Drawer slides in a steel cabinet need something to be riveted to, at a set distance from the 1 mm side wall. Datum: the wall's inner face, the cabinet's underside and its front.

The slides' backs lie 27 from the wall. Each slide is 45 high and takes 4 mm blind rivets at 79 and 303 from the front, one support at each place. A cabinet holds either three drawers, with rivets 56.5, 241 and 383.5 up, or four trays, at 56.5, 165.5, 274.5 and 383.5. One support should do for both.

It can stand on the floor's weld flange, whose edge is 20 up; the ceiling's flange comes down to 480. The front post's turned edge ends 22 from the front, and the back wall is at 359. Welding electrodes must get in between.

A full drawer, drawn out, puts 290 N down on a front rivet and 150 N up on a rear one. We use eight per unit, 12,000 a year.

The support has to hold a rivet 27 mm off a thin wall and stay put under 290 N. A top-hat section of 1 mm DC01 steel does this with two feet on the wall and a 50 mm crown under the slide. It is laser cut, folded, spot welded in and powder coated with the cabinet.

The two sets of levels share their lowest and highest, so five 4.2 mm holes serve both. From the upright's foot they lie at 36.5, 145.5, 221, 254.5 and 363.5 mm. The rivet bears on 4 × 1 mm, which gives 290 / 4 = 73 MPa.

At 405 mm long it backs the whole height of the top slide with 19 mm to spare. The feet are 18 mm wide and make the piece 86 mm across. That leaves 14 mm to the post's edge and 13 mm to the back wall for the electrodes.

CAD program (CadQuery, mm):

```python
"""Upright. x = 0 is the wall's inner face, y = 0 the upright's middle, 79 or 303 from the cabinet's front,
and z = 0 its foot, 20 above the cabinet's underside."""

import cadquery as cq

T = 1  # sheet thickness
BEND = 1  # inside radius of every bend
LAP = 20  # spot-welded flanges
FRAME = 30
HAT_W, HAT_H, HAT_FOOT = 50, 27, 18  # the section's crown, its height and each foot
UPRIGHT_H = 405
SLIDE_UP = 24
RIVET_HOLE = 4.2
GAP = 2.5  # round every front
FRONT_H = (182, 140, 108)
FRONT_Z = [FRAME + GAP + sum(h + GAP for h in FRONT_H[:k]) for k in range(3)]
TRAY_PITCH = 109
TRAY_Z = [FRAME + GAP + k * TRAY_PITCH for k in range(4)]

length = UPRIGHT_H
levels = sorted({*TRAY_Z, *FRONT_Z})

side = HAT_W / 2
outer = BEND + T  # outside radius of every bend

# half of the hat section, from the middle of the web out to the foot and back
bar = (
    cq.Workplane("XY")
    .moveTo(HAT_H, 0)
    .lineTo(HAT_H, side - outer)
    .tangentArcPoint((HAT_H - outer, side), relative=False)
    .lineTo(T + BEND, side)
    .tangentArcPoint((T, side + BEND), relative=False)
    .lineTo(T, side + HAT_FOOT)
    .lineTo(0, side + HAT_FOOT)
    .lineTo(0, side - T + outer)
    .tangentArcPoint((outer, side - T), relative=False)
    .lineTo(HAT_H - T - BEND, side - T)
    .tangentArcPoint((HAT_H - T, side - T - BEND), relative=False)
    .lineTo(HAT_H - T, 0)
    .mirrorX()
    .extrude(length)
)

# rivet holes through the web
holes = (
    cq.Workplane("YZ")
    .pushPoints([(0, z + SLIDE_UP - LAP) for z in levels])
    .circle(RIVET_HOLE / 2)
    .extrude(2 * HAT_H)
)

result = bar.cut(holes)
```
